This plate is the base of a servo motor's encoder, which has to come off as one unit. z = 0 is its joint face to the motor, z positive toward the motor.

- Motor side: 40 mm bore with a 1.5 mm O-ring in its mouth, M4 threads at radius 45, at 51° and every 90°, and a 3.1 mm dowel hole 3.5 deep at radius 27.5, 210°. A coupling 24 across turns ahead of z = −2.
- Two bearings, 16 × 5, front faces at z = −2 and −8, bonded in with 0.02 play. Their inner rings are clamped together on the spindle, and a spring between the outer rings pushes these apart while the bond cures.
- A 44 mm disc turns at z = −16.5 to −17.5.
- Circuit board, 64 across, front face at z = −20.5: M2.5 screws at radius 27.5 (90°, 210°, 330°), 2 mm dowels at 0° and 180°.
- Cover: 84 mm square with notches 9.4 wide that leave the M4 screws' heads free, 74 mm bore with O-ring, joint at z = −6.5, M3 screws at radius 44, at 38° and every 90°.

Expect 95 °C and 70 N along the axis. IP67. 20,000 a year.

The reading chip on the board looks at the disc from a small gap, so bearings, board and both joints should hang on one piece. A hub, five posts and two spigots on a plate make a natural die casting in A380. It is turned on both sides, drilled and tapped, and left bare.

The hub is 23.5 mm across and takes both bearings in one 16.02 bore. A 14 mm lip at its end stops the rear one as it goes in. It does not take the axial load: with the outer rings sprung apart, a push toward the board goes through the front bearing, and a pull toward the motor through the rear one, away from the lip. Either way one ring's bond carries the 70 N, over π × 16 × 5 = 251 mm². That is 0.28 N/mm², little for a structural epoxy even at 95 °C. The lip catches the spindle only if the front bond lets go. The posts rise from the web to z = −20.5 and are faced together: three are tapped M2.5 and two reamed for the 2 mm dowels. Even at their thicker roots they stay more than 1.5 mm clear of the disc.

Each joint has a spigot 4 long with the O-ring at its root. The M4 holes and M3 threads go right through the 6.5 mm rim, but they lie outside both O-rings, so they open no way in for water.

CAD program (FreeCAD, mm):

```python
"""Encoder plate."""

import FreeCAD as App
import Part
from FreeCAD import Vector
import math

STOCK = 0.5                     # on the machined faces of the die castings
DRAFT = 1
CORE_DRAFT = 2
SLIP = 0.03
SPIGOT_L = 4
DRILL_POINT, REAM = 140, 0.1    # a reamer takes so much off the diameter
PITCH = {2.5: 0.45, 3: 0.5, 4: 0.7, 5: 0.8}
TAP_DRILL = {2.5: 2.05, 3: 2.5, 4: 3.3, 5: 4.2}
CLEARANCE = {2.5: 2.9, 3: 3.4, 4: 4.5, 5: 5.5}
CORNER_D = 165
PLATE_T = 6.5
SPINDLE_BEARING = (8, 16, 5)
ENCODER_REGISTER = 40
ENCODER_SQUARE = 84
ENCODER_CORNER_D = 100
COVER_REGISTER = 74
PLATE_SCREW_R = 45
PLATE_SCREW_ANGLE = 51
COVER_SCREW_R = 44
COVER_SCREW_ANGLE = 38
PLATE_DOWEL_D = 3
PLATE_DOWEL_IN = 5
SPINDLE_FRONT_BEARING, SPINDLE_GAP, SPINDLE_BOND = -2, 1, 0.02    # from the plate's front face; between the bearings; play of their bonded seats
SPINDLE_REAR_BEARING = SPINDLE_FRONT_BEARING - SPINDLE_BEARING[2] - SPINDLE_GAP
SPINDLE_SEAT = SPINDLE_REAR_BEARING - SPINDLE_BEARING[2]
SPINDLE_BORE, SPINDLE_LIP_D, HUB_END = SPINDLE_BEARING[1] + SPINDLE_BOND, 14, SPINDLE_SEAT - 1.5
POST_R = 27.5
POST_D = 6.5
POST_END = -20.5
POST_ANGLES = (90, 210, 330)
BOARD_DOWEL_D = 2
BOARD_DOWEL_IN = 4
BOARD_DOWEL_ANGLES = (0, 180)


def polar(r, angle):
    return r * math.cos(math.radians(angle)), r * math.sin(math.radians(angle))


def lean(height, angle=CORE_DRAFT):
    return abs(height) * math.tan(math.radians(angle))


QUARTERS = (0, 90, 180, 270)
PLATE_SCREWS = [polar(PLATE_SCREW_R, PLATE_SCREW_ANGLE + a) for a in QUARTERS]
COVER_SCREWS = [polar(COVER_SCREW_R, COVER_SCREW_ANGLE + a) for a in QUARTERS]
POSTS = [polar(POST_R, a) for a in POST_ANGLES]
BOARD_DOWELS = [polar(POST_R, a) for a in BOARD_DOWEL_ANGLES]
PLATE_DOWEL = POSTS[1]
POST_THREAD = 6.2


def section(points):
    """A polygon on the XZ plane; a third number rounds that corner, but not the last one."""
    corners = [Vector(p[0], 0, p[1]) for p in points]
    edges, here = [], corners[-1]
    for i, p in enumerate(points):
        corner = corners[i]
        if len(p) > 2:
            r = p[2]
            u = (corners[i - 1] - corner).normalize()
            v = (corners[i + 1] - corner).normalize()
            half = u.getAngle(v) / 2
            start = corner + u * (r / math.tan(half))
            middle = corner + (u + v).normalize() * (r / math.sin(half) - r)
            end = corner + v * (r / math.tan(half))
            edges.append(Part.LineSegment(here, start).toShape())
            edges.append(Part.Arc(start, middle, end).toShape())
            here = end
        else:
            edges.append(Part.LineSegment(here, corner).toShape())
            here = corner
    return Part.Face(Part.Wire(edges))


def turned(face):
    return face.revolve(Vector(0, 0, 0), Vector(0, 0, 1), 360)


def to_axis(contour):
    """All that lies inside a turned contour."""
    return turned(section([(0, contour[0][1]), *contour, (0, contour[-1][1])]))


def to_outside(contour, radius=CORNER_D):
    """All that lies outside a turned contour."""
    return turned(section([(radius, contour[0][1]), *contour, (radius, contour[-1][1])]))


def spigot(bore, face, way):
    """Contour of the spigot for that bore, from its end to the joint face; the pair is fine-turned to IT7."""
    r, end = (bore - SLIP) / 2, face + way * SPIGOT_L
    return [(r - 0.3, end), (r, end - way * 0.3), (r, face)]


def drill_depth(d, thread):
    return thread + 2 * PITCH[d]


def blind_hole(d, depth):
    """A drilled hole from z = 0 down, with the drill's point."""
    point = d / 2 / math.tan(math.radians(DRILL_POINT / 2))
    return turned(section([(0, 0), (d / 2, 0), (d / 2, -depth), (0, -depth - point)]))


def tapped_hole(d, thread):
    hole = blind_hole(TAP_DRILL[d], drill_depth(d, thread))
    return hole.fuse(Part.makeCylinder(d / 2, thread, Vector(0, 0, -thread))).removeSplitter()


def reamed_hole(d, depth):
    hole = blind_hole(d - REAM, depth + 1)
    return hole.fuse(Part.makeCylinder(d / 2, depth, Vector(0, 0, -depth))).removeSplitter()


def tapered(d, height, base=Vector(0, 0, 0), angle=CORE_DRAFT):
    """A boss or core pin of that size at its root, the base; a negative height points down."""
    way = Vector(0, 0, 1 if height > 0 else -1)
    return Part.makeCone(d / 2, d / 2 - lean(height, angle), abs(height), base, way)


def clipped_square(side, corner_d, z, inset=0):
    half, corner_r, r = side / 2 - inset, corner_d / 2 - inset, 2 - inset
    x = half - r
    y = math.sqrt((corner_r - r) ** 2 - x ** 2)
    a = math.degrees(math.atan2(y, x))
    dx, dy = polar(r, a / 2)
    quarter = [Vector(half, -y, z), Vector(half, y, z),
               Vector(x + dx, y + dy, z), Vector(*polar(corner_r, a), z),
               Vector(*polar(corner_r, 45), z), Vector(*polar(corner_r, 90 - a), z),
               Vector(y + dy, x + dx, z), Vector(y, half, z)]
    edges = []
    for angle in QUARTERS:
        turn = App.Rotation(Vector(0, 0, 1), angle)
        p = [turn.multVec(v) for v in quarter]
        edges += [Part.LineSegment(p[0], p[1]).toShape(),
                  Part.Arc(p[1], p[2], p[3]).toShape(),
                  Part.Arc(p[3], p[4], p[5]).toShape(),
                  Part.Arc(p[5], p[6], p[7]).toShape()]
    return Part.Wire(edges)


PLATE_FRONT_SPIGOT, PLATE_REAR_SPIGOT = spigot(ENCODER_REGISTER, 0, 1), spigot(COVER_REGISTER, -PLATE_T, -1)
PLATE_BORE = [(SPINDLE_BORE / 2 + 0.3, SPINDLE_FRONT_BEARING), (SPINDLE_BORE / 2, SPINDLE_FRONT_BEARING - 0.3), (SPINDLE_BORE / 2, SPINDLE_SEAT), (SPINDLE_LIP_D / 2, SPINDLE_SEAT), (SPINDLE_LIP_D / 2, HUB_END)]


def plate_casting():
    end, floor, bore, lip, posts = -PLATE_T - SPIGOT_L, -5.5, SPINDLE_BORE / 2 - STOCK + 0.2, SPINDLE_LIP_D / 2 - STOCK, POST_END - STOCK
    height = PLATE_T + 2 * STOCK
    casting = Part.makeLoft([
        clipped_square(ENCODER_SQUARE, ENCODER_CORNER_D, STOCK),
        clipped_square(ENCODER_SQUARE, ENCODER_CORNER_D, STOCK - height, lean(height, DRAFT)),
    ], True, True)
    casting = casting.fuse([
        tapered(ENCODER_REGISTER + 2 * STOCK + 0.3, SPIGOT_L),
        tapered(COVER_REGISTER + 2 * STOCK + 0.3, -SPIGOT_L, Vector(0, 0, -PLATE_T)),
    ]).removeSplitter()
    casting = casting.cut(to_axis([(33.5, end), (33.5 - lean(end - floor), floor, 1)]))
    bosses = [tapered(23.5, HUB_END - floor, Vector(0, 0, floor))]
    for p in POSTS + BOARD_DOWELS:
        bosses.append(tapered(POST_D + 2 * lean(POST_END - floor), posts - floor, Vector(*p, floor)))
    casting = casting.fuse(bosses).removeSplitter()
    return casting.cut(to_axis([(15, SPIGOT_L), (15 - lean(SPIGOT_L - SPINDLE_FRONT_BEARING), SPINDLE_FRONT_BEARING, 1), (bore, SPINDLE_FRONT_BEARING),
                                (bore - lean(SPINDLE_SEAT - SPINDLE_FRONT_BEARING), SPINDLE_SEAT + STOCK), (lip, SPINDLE_SEAT + STOCK), (lip - 0.1, HUB_END)]))


plate = plate_casting()
plate = plate.cut(Part.makeBox(CORNER_D, CORNER_D, 10, Vector(-CORNER_D / 2, -CORNER_D / 2, POST_END - 10)))
plate = plate.cut(to_outside(PLATE_FRONT_SPIGOT))
plate = plate.cut(to_outside(PLATE_REAR_SPIGOT))
plate = plate.cut(to_axis(PLATE_BORE))

holes = []
for p in PLATE_SCREWS:
    holes.append(Part.makeCylinder(CLEARANCE[4] / 2, PLATE_T + 2, Vector(*p, -PLATE_T - 1)))
for p in COVER_SCREWS:
    holes.append(Part.makeCylinder(3 / 2, PLATE_T + 2, Vector(*p, -PLATE_T - 1)))
holes.append(reamed_hole(PLATE_DOWEL_D, PLATE_DOWEL_IN).translated(Vector(*PLATE_DOWEL, 0)))
post_hole = tapped_hole(2.5, POST_THREAD).rotated(Vector(0, 0, 0), Vector(1, 0, 0), 180)
for p in POSTS:
    holes.append(post_hole.translated(Vector(*p, POST_END)))
dowel_hole = reamed_hole(BOARD_DOWEL_D, BOARD_DOWEL_IN).rotated(Vector(0, 0, 0), Vector(1, 0, 0), 180)
for p in BOARD_DOWELS:
    holes.append(dowel_hole.translated(Vector(*p, POST_END)))

result = plate.cut(holes).removeSplitter()
Part.show(result)
```
